- Closes the port where three leads leave a drone motor, and keeps them off the metal edge.
- Datum: the port's floor, and the motor's axis for radii.
- Port: a notch through a wall from radius 37 to 39.5, 11 mm wide at the floor, with flanks leaning inward at 82°. It is 4.2 mm deep and open at the top.
- The rotor turns above it, from 4.7 mm up, and must never be touched.
- Leads: 1.8 mm in diameter, side by side at 3 mm pitch, centres 1.8 mm above the floor. They are already in the port when this piece slides along them from outside.
- Resin is poured against its inner end, at radius 35.7.
- Leads may reach 160 °C for short spells. Rain and dust outside.
- 1,500 a year.

Hot leads and a push-in fit both point to silicone, pressed in a two-part mould that parts at the flange's face. It is soft enough for the small barb to pull free of the mould.

The body repeats the port's dovetail but is 11.2 mm wide at the foot, so it is squeezed by 0.2 mm. The leaning flanks hold it down. At 3.8 mm high it stays 0.4 below the top of the notch and 0.9 below the rotor.

The inner end starts at 10.8 mm wide to find the port, then swells to a 12 mm barb that snaps out behind the wall. A flange 13 mm wide and 1 mm thick stops it outside, so it can go neither in nor out by itself.

The three holes match the leads at 1.8 mm. Their outer mouths are countersunk, so a bent lead doesn't bear on a sharp edge.

The part in CadQuery (millimetres):

```python
"""Grommet. From its inner end, on the floor of the port."""

import cadquery as cq

LEAD_IN = 0.3
FOOT_H = 3.5
BASE_FLOOR = 1
FLOOR_TOP = FOOT_H + BASE_FLOOR
PORT_W = 11
PORT_ANGLE = 82
LANES = (-1, 0, 1)  # U, V and W side by side
LEAD_D, LEAD_PITCH, LEAD_Z = 1.8, 3, 6.3
GROMMET_L = 4.5
GROMMET_H = 3.8
GROMMET_SQUEEZE = 0.2
GROMMET_CORNER = 0.5
FLANGE_W, FLANGE_T, BARB_L, BARB_H = 13, 1, 0.8, 0.4


def dovetail(width, height):
    """The section of the lead port, or of what fills it, from its floor."""
    return cq.Sketch().push([(0, height / 2)]).trapezoid(width, height, PORT_ANGLE)


body_w, lead_z = PORT_W + GROMMET_SQUEEZE, LEAD_Z - FLOOR_TOP
body, barb = dovetail(body_w, GROMMET_H), dovetail(body_w + 2 * BARB_H, GROMMET_H)
tip = dovetail(PORT_W - GROMMET_SQUEEZE, GROMMET_H)

flange = cq.Workplane("YZ", origin=(GROMMET_L - FLANGE_T, 0, 0)).box(
    FLANGE_W, GROMMET_H, FLANGE_T, centered=(True, False, False)
)
grommet = (
    cq.Workplane("YZ")
    .placeSketch(tip, barb.moved(cq.Location(cq.Vector(0, 0, BARB_L))))
    .loft()
    .union(cq.Workplane("YZ", origin=(BARB_L, 0, 0)).placeSketch(body).extrude(GROMMET_L - BARB_L))
    .union(flange)
    .edges("|Z and >X")
    .fillet(GROMMET_CORNER)
    .copyWorkplane(cq.Workplane("YZ", origin=(GROMMET_L, 0, 0)))
    .pushPoints([(lane * LEAD_PITCH, lead_z) for lane in LANES])
    .cskHole(LEAD_D, LEAD_D + 2 * LEAD_IN, 60)
)

result = grommet
```
